The dished outer side of a small robot's wheel fills with mud, which adds weight and throws the wheel out of balance. It needs a lid.

- The rim offers a flat ring from 158 to 162 mm diameter. Outside it, the lip curls outward and ends 3 mm higher.
- Four posts with M3 threads end level with that ring, evenly spaced on a 120 mm circle.
- The tyre's sidewall stands 7 mm above the ring and takes a side landing. Nothing on the lid may stand above the sidewall.
- It lies in sun, rain and grit beside white painted rims, and should stay white when scratched.
- It must come off with a hand tool.
- Ten a year, with no money for a mould.

Without a mould, a flat disc is the cheapest lid, and the rim's flat ring allows one. It is laser cut from 2 mm white ASA sheet. ASA keeps its colour in the sun better than ABS, and being white all through, it doesn't show scratches as paint does. The disc weighs about 44 g; the same disc in aluminium would weigh about 110 g.

At 161 mm across it rests on 1.5 mm of the ring all round and stays inside the start of the curl. The lip then shields its edge, and its face lies 5 mm below the tyre's sidewall.

Four holes on the 120 mm circle are countersunk for M3, so the heads lie flush and don't catch on rubble. The countersinks leave about 0.3 mm of straight hole under each head.

The model, in CadQuery:

```python
"""Wheel cover. Closes the outer rim; its screws lie flush and are painted to match."""

import cadquery as cq

CLEARANCE = {2: 2.4, 2.5: 2.9, 3: 3.4, 4: 4.5, 5: 5.5, 6: 6.6, 8: 9}
CSK = 2.24  # ISO 10642 head diameter over the thread's
WHEEL_BOLTS = 4
COVER_POST_R = 60
WHEEL_COVER_D, WHEEL_COVER_T = 161, 2

cover = (
    cq.Workplane("XY")
    .circle(WHEEL_COVER_D / 2)
    .extrude(WHEEL_COVER_T)
    .faces(">Z")
    .workplane()
    .polarArray(COVER_POST_R, 45, 360, WHEEL_BOLTS)
    .cskHole(CLEARANCE[3], CSK * 3, 90)
)

result = cover
```
